Inside a kiosk, a low room on the floor shuts in the mains terminals. This part closes its back. Datum: the floor's upper face, and the middle of the kiosk.
- The room's welded aluminium end walls have their outer faces at x = -117 and x = 174. Their back edges butt against this part.
- A power supply, 30 mm high, is put in and taken out over it. A fixed rib just outside has its lower edge 68 mm above the floor.
- A drink that runs across the floor must not get in; the lowest live parts stand 6 mm up.
- A lid's rear skirt hangs outside it and is held by two M4 nuts, at x = -70 and 90, 20 mm above the floor. The lid gets its earth through them.
- Number needed: 100 a year.

The height is a compromise between water and access. The supply needs 30 mm under a rib at 68 mm, so the sill can't pass 38 mm. I make it 30 mm: 8 mm is left for handling the supply, and the edge still stands 24 mm above the lowest live part.

It is a plain strip, 291 x 30 mm, laser cut from 2 mm 5052-H32. That length covers the ends of both walls, so the corner seams are straight. The same kind of metal as floor and walls lets it be welded all along and keep water out; screws would leave a gap at the floor.

Two 4 mm holes take self-clinching M4 studs for the lid. The studs stay bare when the sill is painted, since they carry the lid's earth.

The part in CadQuery (millimetres):

```python
"""Guard sill. Closes the back of the room round the mains terminals, low enough for the supply to pass over it; its outer face lies on y = 0."""

import cadquery as cq

SHEET = 2
GUARD_X = (-117, 174)
SILL_H = 30
GUARD_STUDS = (-70, 90)
GUARD_STUD_Z = 20

sill = (
    cq.Workplane("XZ")
    .moveTo(GUARD_X[0], 0)
    .rect(GUARD_X[1] - GUARD_X[0], SILL_H, centered=False)
    .pushPoints([(x, GUARD_STUD_Z) for x in GUARD_STUDS])
    .circle(4 / 2)
    .extrude(SHEET)
)

result = sill
```
